The rear bearing of a servo motor fixes the shaft endwise. Its outer ring sits against a shoulder at the back and needs holding from the front, without float. Measure from the bearing's front face.

- Bearing: outer ring 35 mm outside and 28.6 mm inside at its face; inner ring 21.4 mm outside, turning at 3,750 rpm.
- Hub round the bearing: its face lies 0.2 mm behind the datum.
- Three M3 screws come through the hub from behind, on a 21.5 mm radius, 120° apart. They end 3 mm in front of the datum.
- Winding parts begin 3.8 mm in front of the datum outside 23 mm radius; a board surrounds the place at 27.5 mm radius.
- Load: any forward pull on the shaft. A 90 N spring pushes the other way.
- About 130 °C, dry.
- 10,000 a year.

The screws arrive from behind and there is no room for nuts in front, so the part itself must carry the threads. A flat plate of 3 mm DC01 does that: it gives M3 six pitches and stays 0.8 mm clear of the winding. It is stamped, then drilled and tapped in a jig, and zinc-plated.

The 30 mm bore lets the plate overlap the outer ring by 2.5 mm, the ring's edge chamfer included, and stands 4.3 mm clear of the turning inner ring. Because the ring stands 0.2 mm proud of the hub, the screws' pull goes into the ring.

A plain disc large enough for the screws would be nearly 50 mm across. I keep the disc at 41 mm and add three ears of 3.4 mm radius, which leave 1.9 mm of steel round each thread. Fillets of 2 mm join the ears to the disc.

The part in FreeCAD (millimetres):

```python
"""Bearing retainer."""

import math
import FreeCAD as App
import Part
from FreeCAD import Vector

RETAINER_D, RETAINER_BORE, RETAINER_T, RETAINER_EAR_R = 41, 30, 3, 3.4
RETAINER_R, RETAINER_ANGLES = 21.5, (15, 135, 255)  # its ears lie between the winding heads
RETAINER_FILLET = 2
SMALL_M = 3


def polar(r, angle):
    return Vector(r * math.cos(math.radians(angle)), r * math.sin(math.radians(angle)), 0)


RETAINER_SCREWS = [polar(RETAINER_R, a) for a in RETAINER_ANGLES]


def retainer_outline():
    r = RETAINER_D / 2
    # triangle of disc centre, ear centre and fillet centre
    to_fillet = r + RETAINER_FILLET
    ear_to_fillet = RETAINER_EAR_R + RETAINER_FILLET
    spread = math.degrees(math.acos(
        (to_fillet**2 + RETAINER_R**2 - ear_to_fillet**2) / (2 * to_fillet * RETAINER_R)))

    def fillet_points(ear, angle):
        """Ends of the fillet on the disc and on the ear, with its middle between them."""
        centre = polar(to_fillet, angle)
        on_disc = polar(r, angle)
        on_ear = ear + (centre - ear) * (RETAINER_EAR_R / ear_to_fillet)
        inward = (on_disc - centre) + (on_ear - centre)
        inward.normalize()
        return on_disc, centre + inward * RETAINER_FILLET, on_ear

    edges = []
    for a, ear in zip(RETAINER_ANGLES, RETAINER_SCREWS):
        disc1, mid1, ear1 = fillet_points(ear, a - spread)
        disc2, mid2, ear2 = fillet_points(ear, a + spread)
        edges += [
            Part.Arc(disc1, mid1, ear1).toShape(),
            Part.Arc(ear1, polar(RETAINER_R + RETAINER_EAR_R, a), ear2).toShape(),
            Part.Arc(ear2, mid2, disc2).toShape(),
            Part.Arc(disc2, polar(r, a + 60), polar(r, a + 120 - spread)).toShape(),
        ]
    return Part.Face(Part.Wire(edges))


retainer = retainer_outline().extrude(Vector(0, 0, RETAINER_T))
retainer = retainer.cut(Part.makeCylinder(RETAINER_BORE / 2, RETAINER_T))
for p in RETAINER_SCREWS:
    retainer = retainer.cut(Part.makeCylinder(SMALL_M / 2, RETAINER_T, p))

result = retainer
Part.show(result)
```
